The jet stack of a diffusion pump is a pile of loose stages. One central rod, fixed in the boiler, must hold them down.

- Datum: the top of the boiler's hub. The hub has an M5 thread 10 mm deep in a blind hole 13 mm deep.
- The jet cap sits on the stack at 366 mm. It is 7 mm thick, tapped M4 right through, and screwed on by hand until it presses on the stack. Take 600 N of pull.
- A standoff 10 mm long, tapped M4, screws onto the rod above the cap. A vented screw from above needs the last 4.5 mm of its thread; its bore empties the gap left above the rod.
- The rod runs up a tube of 36 mm bore that carries vapour.
- The stack is stainless steel 304 and heats from 20 to about 240 °C.
- High vacuum: no trapped gas.
- Fitters remove the rod with hand tools, through the top of the pump.
- 300 a year.

The rod has to grow with the stack. Plain steel expands about 5e-6 per K less than 304, so over 366 mm and 220 K it would end up 0.4 mm short and pull hard on the thin stages. The rod is therefore 304 too.

It is made from hexagon bar, 7 mm across flats, with its ends turned. A spanner can grip it at the top, within reach of the inlet, and it blocks little of the 36 mm tube.

The M5 foot is 8 mm long, and the hexagon's end forms a shoulder on the hub. A 3.8 mm neck lets the thread run out so that the shoulder seats. Below the foot 5 mm of the blind hole stays empty, so a 1.5 mm hole up the foot and out through the flats vents it.

At the top the hexagon stops 4 mm below the cap, which can then press on the stack. The M4 end rises 4 mm into the standoff. Its thread carries 600 / 8.78 = 68 MPa.

The model, in OpenSCAD:

```openscad
// Tie rod. A spanner sets its shoulder on the boiler's hub at 2 N m; the jet cap goes on finger tight, wet with pump oil.

$fn = 96;

BOILER_Z = 48;
EDGE = 0.5;  // chamfer on turned edges
ROD_D = 4;
FLOOR_T = 9;
HUB_H = 10;
FLOOR_Z = BOILER_Z + FLOOR_T;
HUB_M = 5;
VAPOUR_TOP = 433;
CAP_T = 7;
STANDOFF_Z = VAPOUR_TOP + CAP_T;
TIE_ROD_Z = FLOOR_Z + HUB_H;
TIE_ROD_L = STANDOFF_Z + 4 - TIE_ROD_Z;
TIE_AF = 7;
TIE_FOOT = 8;
TIE_NECK = 3.8;
TIE_RELIEF = 1.5;
TIE_TIP = 15;
VENT_D = 1.5;
VENT_Z = 3;
eps = 0.01;

module hexagon(af) {
    circle(d = af / cos(30), $fn = 6);
}

// turned foot, thread relief and rod
module turned() {
    rotate_extrude()
        polygon([
            [0, -TIE_FOOT],
            [HUB_M / 2 - EDGE, -TIE_FOOT],
            [HUB_M / 2, -TIE_FOOT + EDGE],
            [HUB_M / 2, -TIE_RELIEF],
            [TIE_NECK / 2, -TIE_RELIEF],
            [TIE_NECK / 2, EDGE],
            [ROD_D / 2, EDGE],
            [ROD_D / 2, TIE_ROD_L - EDGE],
            [ROD_D / 2 - EDGE, TIE_ROD_L],
            [0, TIE_ROD_L]
        ]);
}

difference() {
    union() {
        linear_extrude(TIE_ROD_L - TIE_TIP)
            hexagon(TIE_AF);
        turned();
    }

    // it vents the blind hole
    translate([0, 0, -TIE_FOOT - eps])
        cylinder(d = VENT_D, h = TIE_FOOT + VENT_Z + VENT_D + eps);
    translate([0, 0, VENT_Z])
        rotate([90, 0, 0])
            cylinder(d = VENT_D, h = TIE_AF + 2 * eps, center = true);
}
```
